This leg carries one motor of a small quadcopter and is its landing foot. 400,000 a year. Datum: motor axis, z up from the floor.

- Motor: can 7.0 mm diameter, 20 mm long, lower end at z 5.6, pushed in from above and held without glue. Two 0.6 mm leads leave its lower end and must rise on the inboard side.
- Pod above: bore 10.1 mm from z 17.4 to 19.0, notched inboard for the leads.
- Arm: underside at z 17.8. A 1.4 x 6 mm screw, head 2.7 mm, comes from below 14.2 mm inboard, its head bearing at z 17.8. There the arm has a seat 4.9 mm wide, 1 mm deep. From 17.7 mm inboard a beam, 4.8 mm wide, stands under the arm down to z 16.6.
- A propeller guard clips on from outboard at z 11.5 to 16.4, with an open collar of 9.4 to 9.5 mm bore that should spring 0.1 mm a side. It needs an edge on each flank, 2.3 mm outboard of the axis, for its barbs, and a stop under a 1.9 mm wide tooth at z 11.5.

A hard landing gives 15 N upward: it stops the 8.5 g cell with 11 N, and so the whole aircraft of 46 g with 60 N, on four legs.

One moulding has to grip a motor, hide its leads and take landings. PA6 suits all three, because it springs and is tough.

The tube is 9.6 to 9.7 mm across where the guard clips on, with a wall of 1.2 mm. Slots of 4.5 mm, open at the top, split it into two halves that can spring. Four ribs close the seat to 6.8 mm, so they grip the 7 mm can, which stands on two ledges at z 5.6. The slots' edges also serve the guard's barbs, and a groove closed at z 11.35 stops its tooth.

The foot is a loop, 2.7 mm wide and 0.75 mm thick at the sole. The leads turn inside it and rise in a duct. Taken as a 7 mm beam with fixed ends, the sole sees 15 x 7 / 8 / (2.7 x 0.75² / 6) = 52 MPa. Moist PA6 yields at about 45 MPa, so the sole as drawn is too thin. LOOP_THICK must grow to 0.9 mm, into the loop, where the leads leave room; the sole then sees 36 MPa.

A tongue runs inboard under the arm to the screw, where a 4.6 mm boss enters the arm's seat. The core forms the motor's seat; two slides form the slots and the loop's eye.

The part in FreeCAD (millimetres):

```python
"""Leg."""

import FreeCAD as App
import Part
from FreeCAD import Vector
from math import cos, pi, radians, sin, sqrt, tan

MOTOR_AT = 33  # each rotor from the middle, in x and in y
ARM = MOTOR_AT * sqrt(2)
WALL = 1.0
DRAFT = 1  # degrees
SLOPE = tan(radians(DRAFT))
SHUT_OFF = 3  # degrees of draft on the sides of the groove, where the mould's halves shut on each other
SHUT_SLOPE = tan(radians(SHUT_OFF))
ARM_BOTTOM = 17.8
BEAM_WIDTH, BEAM_BOTTOM, BEAM_END = 4.8, 16.6, 29  # the beam under each arm, which the leg's tongue continues
SLOT_WIDTH = 4.6  # the tube's two slots, at mid height
BOARD_HOLE_D = 1.6
SCREW_HEAD = 2.7
SHELL_SCREW_AT = 32.5
SCREW_BOSS_D, SCREW_BOSS_TOP = 4.6, ARM_BOTTOM + WALL  # the leg's boss, in a seat under the arm
MOTOR_D = 7
MOTOR_FOOT = 5.6
TUBE_FOOT, TUBE_R, TUBE_TAPER = 3.3, 4.73, 0.01
TUBE_TOP = 19.2
MOTOR_GRIP, GRIP_RIB_R, GRIP_RIB_ANGLE, GRIP_RIB_TOP = 0.2, 0.6, 37, 16  # four ribs in the slotted tube close it this much under the can
CATCH_WIDTH, CATCH_FLOOR = 2.4, 4.4  # the groove in which the guard's tooth stands
LOOP_WIDTH, LOOP_THICK = 2.8, 0.75
LOOP_PROFILE = [(1.2, 0), (3.2, 0.65), (4.2, 1.8), (4.7, TUBE_FOOT)]  # radius, z
DUCT_FOOT, DUCT_REACH, DUCT_KNEE, TONGUE_ROOT = 5.2, (5.7, 6.4), 13.6, 16.2
TONGUE_REACH = ARM - BEAM_END - 0.2
COLLAR_FROM = 11.5


def tube_radius(z):
    return TUBE_R + TUBE_TAPER * (z - TUBE_FOOT)


def turned(points):
    """A solid of revolution about z from its (radius, z) corners."""
    corners = [Vector(0, r, z) for r, z in points]
    face = Part.Face(Part.makePolygon(corners + corners[:1]))
    return face.revolve(Vector(0, 0, 0), Vector(0, 0, 1), 360)


def polyline(points):
    """The straight edges through (x, z) points."""
    return Part.makePolygon([Vector(x, 0, z) for x, z in points]).Edges


def slab(edges, width):
    """A closed outline in the xz plane, made solid by width to each side."""
    face = Part.Face(Part.Wire(edges))
    return face.translated(Vector(0, -width, 0)).extrude(Vector(0, 2 * width, 0))


def drafted(length, width, z0, z1, draft=DRAFT):
    """A block along x that has its width at z0 and narrows toward z1; a negative draft widens it."""
    half = width / 2
    end = half - abs(z1 - z0) * tan(radians(draft))
    corners = [(-half, z0), (half, z0), (end, z1), (-end, z1), (-half, z0)]
    section = Part.makePolygon([Vector(-length / 2, y, z) for y, z in corners])
    return Part.Face(section).extrude(Vector(length, 0, 0))


def rounded_rectangle(x, width, length, corner, z):
    """A wire at height z that starts at x and is centred in y."""
    x0, x1, y0, y1 = x, x + width, -length / 2, length / 2
    c, k = corner, corner * (1 - sqrt(0.5))

    def line(a, b):
        return Part.LineSegment(Vector(*a, z), Vector(*b, z)).toShape()

    def arc(a, b, c):
        return Part.Arc(Vector(*a, z), Vector(*b, z), Vector(*c, z)).toShape()

    return Part.Wire([
        line((x0 + c, y0), (x1 - c, y0)),
        arc((x1 - c, y0), (x1 - k, y0 + k), (x1, y0 + c)),
        line((x1, y0 + c), (x1, y1 - c)),
        arc((x1, y1 - c), (x1 - k, y1 - k), (x1 - c, y1)),
        line((x1 - c, y1), (x0 + c, y1)),
        arc((x0 + c, y1), (x0 + k, y1 - k), (x0, y1 - c)),
        line((x0, y1 - c), (x0, y0 + c)),
        arc((x0, y0 + c), (x0 + k, y0 + k), (x0 + c, y0)),
    ])


def leg_skin():
    reach = TONGUE_REACH
    start = Vector(-DUCT_REACH[1], 0, DUCT_KNEE)
    end = Vector(-DUCT_REACH[1] - 2.8, 0, TONGUE_ROOT)
    chord = end - start
    sagitta = 2.9 - sqrt(2.9**2 - (chord.Length / 2) ** 2)
    middle = (start + end) * 0.5 + Vector(chord.z, 0, -chord.x) * (sagitta / chord.Length)
    knee = Part.Arc(start, middle, end).toShape()
    outline = polyline([(0, TUBE_FOOT + 0.3), (-TUBE_R + 1.2, TUBE_FOOT + 0.3), (-DUCT_REACH[0] + 0.7, DUCT_FOOT - 0.2), (-DUCT_REACH[0], DUCT_FOOT + 0.7), (start.x, start.z)])
    outline += [knee]
    outline += polyline([(end.x, end.z), (-reach, BEAM_BOTTOM), (-reach, ARM_BOTTOM), (0, ARM_BOTTOM), (0, TUBE_FOOT + 0.3)])
    duct = slab(outline, BEAM_WIDTH).common(drafted(3 * reach, BEAM_WIDTH, ARM_BOTTOM, TUBE_FOOT, 0.6))
    edges = [e for e in duct.Edges if abs(e.CenterOfMass.y) > 1 and DUCT_FOOT + 1 < e.CenterOfMass.z < BEAM_BOTTOM and e.CenterOfMass.x < -1]
    duct = duct.makeChamfer(0.45, edges)

    # loop foot
    dome = Part.BSplineCurve()
    dome.interpolate(Points=[Vector(r, 0, z) for r, z in LOOP_PROFILE], InitialTangent=Vector(1, 0, 0.05), FinalTangent=Vector(0.15, 0, 1))
    profile = [dome.toShape()] + polyline([LOOP_PROFILE[-1], (0, TUBE_FOOT), (0, 0), LOOP_PROFILE[0]])
    loop = Part.Face(Part.Wire(profile)).revolve(Vector(0, 0, 0), Vector(0, 0, 1), 360)
    loop = loop.common(drafted(3 * TUBE_R, LOOP_WIDTH, TUBE_FOOT, -1))

    tube = turned([(0, TUBE_FOOT), (TUBE_R, TUBE_FOOT), (tube_radius(TUBE_TOP), TUBE_TOP - 0.3), (tube_radius(TUBE_TOP) - 0.3, TUBE_TOP), (0, TUBE_TOP)])
    boss = Part.makeCone(SCREW_BOSS_D / 2, SCREW_BOSS_D / 2 - 0.08, SCREW_BOSS_TOP - ARM_BOTTOM, Vector(SHELL_SCREW_AT - ARM, 0, ARM_BOTTOM))
    return loop.fuse(tube).fuse(duct).fuse(boss).removeSplitter()


def leg_slots():
    slots = drafted(3 * TUBE_R, SLOT_WIDTH - 0.1, MOTOR_FOOT, TUBE_TOP, -0.5)
    return slots.rotated(Vector(0, 0, 0), Vector(0, 0, 1), 90)


def leg_room():
    """The motor's ribbed seat, the two slots, the way for the leads, the inside of the loop and the groove for the guard's tooth."""
    bore, reach = MOTOR_D / 2 + 0.02, (MOTOR_D - MOTOR_GRIP) / 2 + GRIP_RIB_R
    seat = turned([(0, MOTOR_FOOT), (bore, MOTOR_FOOT), (bore + 0.13, TUBE_TOP - 0.3), (bore + 0.35, TUBE_TOP), (0, TUBE_TOP)])
    rib = turned([(0, MOTOR_FOOT), (GRIP_RIB_R, MOTOR_FOOT), (GRIP_RIB_R, GRIP_RIB_TOP), (GRIP_RIB_R / 3, GRIP_RIB_TOP + 1.5), (0, GRIP_RIB_TOP + 1.5)])
    for side_x in (-1, 1):
        for side_y in (-1, 1):
            at = Vector(side_x * reach * cos(radians(GRIP_RIB_ANGLE)), side_y * reach * sin(radians(GRIP_RIB_ANGLE)), 0)
            seat = seat.cut(rib.translated(at))

    ellipse = Part.Ellipse(Vector(MOTOR_D / 2, 0, TUBE_FOOT), Vector(0, 0, LOOP_THICK), Vector(0, 0, TUBE_FOOT))
    loop = Part.ArcOfEllipse(ellipse, 0, pi).toShape()
    outline = [loop] + polyline([(-MOTOR_D / 2, TUBE_FOOT), (-MOTOR_D / 2 - 0.35, TUBE_FOOT + 1), (-DUCT_REACH[0] + 1.1, DUCT_FOOT + 0.5), (-DUCT_REACH[1] + 0.8, TUBE_TOP), (MOTOR_D / 2 + 0.15, TUBE_TOP), (MOTOR_D / 2, TUBE_FOOT)])
    sides = drafted(3 * TUBE_R, LOOP_WIDTH, TUBE_FOOT, TUBE_TOP, -0.5)
    sides = sides.fuse(Part.makeBox(3 * TUBE_R, LOOP_WIDTH, TUBE_FOOT, Vector(-1.5 * TUBE_R, -LOOP_WIDTH / 2, 0)))
    way = slab(outline, LOOP_WIDTH).common(sides).removeSplitter()

    # the groove's sides lean for the mould's shut-off
    foot = COLLAR_FROM - 0.15
    sections = []
    for rise in (0, TUBE_TOP - foot):
        sections.append(rounded_rectangle(CATCH_FLOOR - 0.6 * SLOPE * rise, 1 + 1.5 * SHUT_SLOPE * rise, CATCH_WIDTH + 2 * SHUT_SLOPE * rise, 0.15, foot + rise))
    groove = Part.makeLoft(sections, True, True)

    return leg_slots().multiFuse([seat, way, groove]).removeSplitter()


def leg_screw_hole():
    hole = turned([(0, TONGUE_ROOT), (SCREW_HEAD / 2 + 0.15, TONGUE_ROOT), (SCREW_HEAD / 2 + 0.12, ARM_BOTTOM), (BOARD_HOLE_D / 2, ARM_BOTTOM), (BOARD_HOLE_D / 2, SCREW_BOSS_TOP), (0, SCREW_BOSS_TOP)])
    return hole.translated(Vector(SHELL_SCREW_AT - ARM, 0, 0))


leg = leg_skin().cut(leg_room()).cut(leg_screw_hole())

result = leg.removeSplitter()
Part.show(result)
```
